Where three power leads leave a motor, something must close the slot round them and hold them off the metal edge.

Datum: the end plate's inner face, z = 0, plus outward; y is up from the motor's axis. The slot in the plate is 18 mm wide with 1.6 mm corners, starts at y = -18.8 and is open downward. The plate is 5 mm thick. Behind it the housing's bore is 50.1 mm, and a circuit board lies at z = -2.9.

The leads are 1.75 mm across the insulation and stand at y = -21, x = -6.9, -4.3 and -1.7. They are soldered to the board before this piece goes on over their free ends, and bend downward from z = 1.2. The plate is then screwed down over it.

The motor runs hot, and the floor outside is dusty but dry. Make 1,500 a year.

It must slide down finished leads and then seal without glue, so squeeze does the work. Silicone stands the heat. The piece is pressed in a simple mould that parts on top of its lip.

A nose with the slot's outline reaches 1.2 mm into the plate. Below it the body is 0.8 mm larger than the slot on each side, which forms a lip that can't be pulled out, and its lower side follows the housing's bore, 0.3 mm proud of it. Free, this body is 3.5 mm high. The room between board and plate is 2.9 mm, so the plate squeezes it by 0.6 mm, or 17%, as the screws are tightened.

The slot is open at the lower side, so the plate doesn't press on it. At the bore's own 50.1 mm that side would have no squeeze, and dust would creep past. It is therefore 50.7 mm across and presses 0.3 mm into the bore, while the leads and the slot's upper edge hold the piece down. The bore's mouth is chamfered to 51.1 mm, which lets it in.

The lead holes are 1.4 mm for leads of 1.75 mm, a 20% squeeze. That grips the insulation, yet the grommet can still be pushed down the leads by hand.

Beside the leads are five spare ways, 1 mm across and 1 mm deep. They are blind, so they let no dust in.

The model, in CadQuery:

```python
"""Lead grommet. Drawn free; the end plate squeezes it against the phase board, with its nose in the slot."""

import cadquery as cq

BOND = 0.05
HOUSING_L = 41.5
PLATE_RIM = 1
PLATE_T = 5
STATOR_D = 50
STATOR_SEAT_D = STATOR_D + 2 * BOND         # epoxy
LAMINATIONS, LAMINATION_T = 36, 0.5
STACK = LAMINATIONS * LAMINATION_T
INSULATOR_H = 5
PHASE_BOARD_T = 1.6
LEAD_X = (-6.9, -4.3, -1.7)
LEAD_Y = -21
SLOT_W, SLOT_Y, SLOT_CORNER, GROMMET_LIP, GROMMET_NOSE = 18, -18.8, 1.6, 0.8, 1.2
GROMMET_SQUEEZE, GROMMET_HOLE = 0.6, 1.4    # 17% under the end plate, 20% on the leads
GROMMET_PROUD = 0.3                         # the lower side presses this far into the housing's bore
SPARE_WAYS, SPARE_X, SPARE_PITCH, SPARE_D = 5, 4.8, 1.4, 1
STACK_AT = 10
PHASE_BOARD_AT = STACK_AT + STACK + INSULATOR_H
REAR_AT = HOUSING_L + PLATE_RIM
PLATE_AT = REAR_AT - PLATE_T
LEAD_HOLES = [(x, LEAD_Y) for x in LEAD_X]


def lead_slot(bottom, top, more=0):
    return (
        cq.Workplane("XY", origin=(0, SLOT_Y + more - SLOT_W / 2, bottom))
        .rect(SLOT_W + 2 * more, SLOT_W)
        .extrude(top - bottom)
        .edges("|Z")
        .fillet(SLOT_CORNER + more)
    )


grommet = (
    lead_slot(PHASE_BOARD_AT + PHASE_BOARD_T - PLATE_AT, GROMMET_SQUEEZE, GROMMET_LIP)
    .union(lead_slot(0, GROMMET_NOSE))
    .intersect(cq.Workplane("XY").circle(STATOR_SEAT_D / 2 + GROMMET_PROUD).extrude(PLATE_T, both=True))
)
grommet = (
    grommet.copyWorkplane(cq.Workplane("XY", origin=(0, 0, GROMMET_NOSE)))
    .pushPoints(LEAD_HOLES)
    .hole(GROMMET_HOLE)
)
grommet = (
    grommet.copyWorkplane(cq.Workplane("XY", origin=(SPARE_X, LEAD_Y, GROMMET_NOSE)))
    .rarray(SPARE_PITCH, 1, SPARE_WAYS, 1)
    .hole(SPARE_D, SPARE_D)
)

result = grommet
```
